A steel pin, 100 mm in diameter, joins a robot's link to a fork, and something must keep it from creeping out or turning. The pin's end lies flush with the fork's outer face and has a central M16 thread, 30 mm deep. One fork offers a flat round face of 218 mm; the other has a flat-bottomed pocket, 236 mm wide and 10 mm deep. The same part should serve both. The link's force, 120 kN from the payload alone, goes straight into the fork's bores, so only small sideways forces remain. It sits outside all seals, in dust and splashes, and comes off when the pin is serviced. Make 200 a year.

Since the pin ends flush with the fork, a flat disc can bear on both at once. One M16 in the middle clamps it to the pin, and a ring of screws holds it to the fork, so the pin can't slide, and friction under the disc keeps it from turning.

I cut it by laser from 15 mm S235 plate; the low load asks for nothing stronger. An M16 × 40 then has 25 mm of its length in the pin's thread. The disc is 215 mm across. That fits the 218 mm face, and leaves a gap all round in the 236 mm pocket, so one size serves both ends.

Twelve M8 screws sit on a 192 mm circle, where their 13 mm heads stay 5 mm inside the rim. Their 9 mm holes are drilled, because they are narrower than the plate is thick. The disc is blackened, which holds off rust only while it is oiled, so it is oiled when fitted and again at each service.

The model, in FreeCAD:

```python
"""Pin cap."""

import math
import FreeCAD as App
import Part
from FreeCAD import Vector

PIN_CAP_D = 215
PIN_CAP_T = 15
THREADS = {8: (1.25, 9), 16: (2, 17.5)}


def polar(r, angle):
    return (r * math.cos(math.radians(angle)), r * math.sin(math.radians(angle)))


def evenly(count):
    return [360 * k / count for k in range(count)]


def drill(d, at=(0, 0)):
    return Part.makeCylinder(d / 2, PIN_CAP_T + 2, Vector(*at, -1))


cap = Part.makeCylinder(PIN_CAP_D / 2, PIN_CAP_T)
holes = [drill(THREADS[16][1])]
holes += [drill(THREADS[8][1], polar(96, a)) for a in evenly(12)]

result = cap.cut(holes)
Part.show(result)
```
